- Joins a wheel, its shaft and its gearmotor to the plastic wall of a robotic mower. 60,000 a year.
- Datum: the wall's outer face, on the wheel's axis; outward positive, mm.
- Wall: bore 48.6 at the face, 48.45 at −8; four 4.2 screws on a 44 square. A 1.5 rubber gasket must end up 1.2 thick.
- Gearmotor: 42 across, face at −8, with a 21.9 pilot 1.5 high; four M3 screws on a 35 circle, at 45° to the square's sides, put in from the wet side and sealed by an O-ring under each head. Torque 4 N m.
- Shaft: 10 across, in two 10 × 22 × 6 bearings at −3 to 3 and 14 to 20.
- Shaft seal 10 × 24 × 7, from 23 to 30.
- Wheel: hub begins at 32. Load 235 N across the axis, as far out as 54.
- Mud and splashing water outside, a dry space within.

With 235 N at 54 mm, the outer bearing takes 235 × 54 / 17 = 750 N. Its seat must keep its shape, so I mould the mount in PA6-GF30, which creeps less than filled polypropylene.

One piece holds both bearings, the seal and the gearbox, which keeps them in line. A spigot guides it into the wall with 0.55 mm of play; the four wall screws, with 0.3 mm in their holes, centre it more closely. The flange is 56 mm square and 4 mm thick, and four pads 1.2 mm high meet the wall, so the screws clamp plastic and the gasket keeps its set squeeze.

The nose is 28.2 mm across at its end, 2 mm of wall round the seal. Four ribs tie it to the spigot, between the gearbox screws, whose heads sit in the hollow around it on a 3.5 mm plate.

Each bearing enters from its own end and meets a shoulder between them. Six crush ribs per seat are 0.09 mm tight on the ring, so the drafted bores need no machining.

CAD program (FreeCAD, mm):

```python
"""Motor mount. Carries the gearmotor, two 6900 bearings and the lip seal.
z runs outward along the wheel's axis; the wall's outer face lies at z = 120."""

import math
import FreeCAD as App
import Part
from FreeCAD import Vector

DRAFT, FINE_DRAFT = 1, 0.6
BIG = (4.2, 3.3, 4.6, 9)
GEAR_X = 112
GEAR_PCD = 35
PAD_X, PAD_BORE, MOUNT_HALF, MOUNT_PITCH, MOUNT_T, MOUNT_GASKET = 120, 48, 28, 44, 4, 1.2
BEARING_X, SEAL_X, NOSE_X, LIP_SEAL_D, STAND_OFF = (117, 134), 143, 150, 24, 7
BEARING_6900 = (10, 13.8, 22, 6)


def lean(height, angle=DRAFT):
    return abs(height) * math.tan(math.radians(angle))


def peg(places, d, tip, root, angle=FINE_DRAFT):
    """Round bosses or holes along z: d across at the tip, growing toward the root."""
    wide, low = d / 2 + lean(root - tip, angle), min(tip, root)
    if angle:
        r0, r1 = (wide, d / 2) if root < tip else (d / 2, wide)
        return [Part.makeCone(r0, r1, abs(tip - root), Vector(x, y, low)) for x, y in places]
    return [Part.makeCylinder(d / 2, abs(tip - root), Vector(x, y, low)) for x, y in places]


def bore(places, d, z0, z1):
    """Round pads and screw holes, which have no draft."""
    return peg(places, d, z0, z1, 0)


def bearing_seat(at, d, floor, mouth):
    """A drafted pocket with six crush ribs, which have no draft and are 0.1 tight on the ring."""
    pocket = peg([(0, 0)], d + 0.1, floor, mouth, DRAFT)[0]
    low = min(floor, floor + math.copysign(5.5, mouth - floor))
    rib = Part.makeBox(2, 1.2, 5.5, Vector(d / 2 - 1, -0.6, low))
    rib = rib.cut(Part.makeCylinder((d - 0.09) / 2, 5.5, Vector(0, 0, low))).removeSplitter()
    ribs = [rib.rotated(Vector(0, 0, 0), Vector(0, 0, 1), 60 * i) for i in range(6)]
    return pocket.cut(ribs).translated(Vector(*at, 0))


def outline(x0, x1, y0, y1, r, z):
    """A rectangle at height z, with corners of radius r."""
    if not r:
        return Part.makePolygon([Vector(x0, y0, z), Vector(x1, y0, z), Vector(x1, y1, z), Vector(x0, y1, z), Vector(x0, y0, z)])
    corners = [(x1 - r, y1 - r, 0), (x0 + r, y1 - r, 90), (x0 + r, y0 + r, 180), (x1 - r, y0 + r, 270)]
    arcs = [Part.makeCircle(r, Vector(x, y, z), Vector(0, 0, 1), a, a + 90) for x, y, a in corners]
    edges = []
    for i, arc in enumerate(arcs):
        edges += [Part.makeLine(arcs[i - 1].Vertexes[-1].Point, arc.Vertexes[0].Point), arc]
    return Part.Wire(edges)


def pad(x0, x1, y0, y1, r, tip, root, angle=DRAFT):
    """A block or pocket with corners of radius r: these sizes at the tip, growing toward the root."""
    sections = []
    for z, more in ((tip, 0), (root, lean(root - tip, angle))):
        sections.append(outline(x0 - more, x1 + more, y0 - more, y1 + more, r + more if r else 0, z))
    return Part.makeLoft(sections, True, True)


def square(pitch):
    return [(x * pitch / 2, y * pitch / 2) for x in (1, -1) for y in (1, -1)]


flange, face = PAD_X + MOUNT_GASKET, GEAR_X + 3.5
_, _, outside, width = BEARING_6900

mount = pad(-MOUNT_HALF, MOUNT_HALF, -MOUNT_HALF, MOUNT_HALF, MOUNT_HALF - MOUNT_PITCH / 2, flange + MOUNT_T, flange)
mount = mount.fuse(peg([(0, 0)], PAD_BORE - 0.1, GEAR_X, flange))
mount = mount.cut(peg([(0, 0)], PAD_BORE - 5.5, face, flange + MOUNT_T))
mount = mount.fuse(peg([(0, 0)], LIP_SEAL_D + 4.2, NOSE_X, face))
mount = mount.fuse(bore(square(MOUNT_PITCH), STAND_OFF, PAD_X, flange))  # the screws clamp these, not the gasket
rib = pad(outside / 2 + 1, PAD_BORE / 2 - 1.5, -0.9, 0.9, 0, flange + MOUNT_T, face - 1, FINE_DRAFT)
mount = mount.fuse([rib.rotated(Vector(0, 0, 0), Vector(0, 0, 1), 90 * i) for i in range(4)]).removeSplitter()
mount = mount.cut(bearing_seat((0, 0), outside, BEARING_X[0] + width, GEAR_X))
mount = mount.cut(peg([(0, 0)], outside - 3, BEARING_X[0] + width, BEARING_X[1], DRAFT))
mount = mount.cut(bearing_seat((0, 0), outside, BEARING_X[1], NOSE_X))
mount = mount.cut(peg([(0, 0)], LIP_SEAL_D - 0.1, SEAL_X, NOSE_X))
mount = mount.cut(peg(square(MOUNT_PITCH), BIG[2] - 0.1, PAD_X, flange + MOUNT_T))
mount = mount.cut(bore(square(GEAR_PCD / math.sqrt(2)), 3.4, GEAR_X, face))

result = mount.removeSplitter()
Part.show(result)
```
